- Closes the top of a field robot's chassis, over a dry electrics bay and a chain bay on each side; hosed down, splashed with crop chemicals.
- Datum: vehicle's middle, x across, y along.
- Side walls rise past the lid, inner faces at x = ±197; end walls at y = ±445.
- It is clamped on a foam gasket held to 2 mm by spacer rings. M6 screws: x = ±113, eight a side, from y = -385 to 385 at 110 pitch; x = ±185, y = 0, ±120, ±240; x = ±60 and ±160 at y = ±429.
- A circuit board, 140 x 100, centred at (0, 333), must come out upward without removing the lid. Its hatch is held by M6 screws at x = 0 and ±95, y = 271 and 395.
- M12 cable glands at (-14, 248), (12, 248), (40, 248), (68, 248) and (±70, -340).
- The vehicle is over its mass target. 30 a year.

Clamped by 34 screws, the lid needs little stiffness of its own, so a flat sheet will do. I take 2 mm aluminium 5052: about 1.7 kg, where steel of the same thickness would be nearly three times that. It is laser cut and powder coated against the chemicals.

The sheet is 392 x 882 mm. That leaves 1 mm to each side wall and stops 4 short of the end faces, so it drops in without catching on a welded frame. The screw holes are 7 mm for M6, to forgive the scatter of welded nuts.

The board's opening is 172 x 106, which lets the 140 x 100 board through with 3 mm to spare front and back. Six 8.7 mm holes round it take clinch nuts for the hatch, since nobody can reach below once the lid is on. The six glands get 12.4 mm holes.

The part in FreeCAD (millimetres):

```python
"""Chassis lid."""

import FreeCAD as App
import Part
from FreeCAD import Vector

BOTH = (-1, 1)
CLINCH = {4: (5.4, 7.9, 2), 6: (8.7, 11, 4)}  # self-clinching nuts: hole, body, height
WALL = 3
SIDE_X = 200
TUB_X = SIDE_X - WALL
TUB_Y = 445
BAY_LEDGE = 24
LID_T = 2
LID_X = TUB_X - 1
LID_SCREW_X, LID_SCREW_YS, COVER_SCREW_XS, COVER_SCREW_Y = 113, range(-385, 386, 110), (-160, -60, 60, 160), 429
BAY_SCREW_X, BAY_SCREW_YS = TUB_X - BAY_LEDGE / 2, range(-240, 241, 120)
SERVICE_Y = 333
SERVICE_L = 208
SERVICE_W = 142
SERVICE_RIM = 18
SERVICE_SCREWS = [(x * (SERVICE_L - SERVICE_RIM) / 2, SERVICE_Y + y * (SERVICE_W - SERVICE_RIM) / 2) for x in (-1, 0, 1) for y in BOTH]
BOARD_FRONT_PLUGS = {"actuator": -44, "left valve": -14, "right valve": 12, "pump": 40}  # x along the front edge
GLANDS_Y = 248
SENSOR_GLAND_X = 68
LID_GLANDS = [(BOARD_FRONT_PLUGS[name], GLANDS_Y) for name in ("left valve", "right valve", "pump")] + [(SENSOR_GLAND_X, GLANDS_Y), (-70, -340), (70, -340)]
LID_SCREWS = [(side * x, y) for side in BOTH for x, ys in ((LID_SCREW_X, LID_SCREW_YS), (BAY_SCREW_X, BAY_SCREW_YS)) for y in ys]
COVER_SCREWS = [(x, end * COVER_SCREW_Y) for end in BOTH for x in COVER_SCREW_XS]
SERVICE_OPENING = (SERVICE_L - 2 * SERVICE_RIM, SERVICE_W - 2 * SERVICE_RIM, 4)


def rounded_box(length, width, radius, height, y, z):
    """Box centred on (0, y), standing on z, with rounded upright edges."""
    box = Part.makeBox(length, width, height, Vector(-length / 2, y - width / 2, z))
    upright = [e for e in box.Edges if abs(e.Vertexes[0].Z - e.Vertexes[1].Z) > height / 2]
    return box.makeFillet(radius, upright)


def holes(points, radius):
    """Cutters through the lid."""
    return [Part.makeCylinder(radius, LID_T + 2, Vector(x, y, -LID_T - 1)) for x, y in points]


lid = rounded_box(2 * LID_X, 2 * (TUB_Y - 4), 4, LID_T, 0, -LID_T)
cutters = holes(LID_SCREWS + COVER_SCREWS, 3.5)
cutters += holes(LID_GLANDS, 6.2)
cutters.append(rounded_box(*SERVICE_OPENING, LID_T + 2, SERVICE_Y, -LID_T - 1))
cutters += holes(SERVICE_SCREWS, CLINCH[6][0] / 2)

result = lid.cut(cutters)
Part.show(result)
```
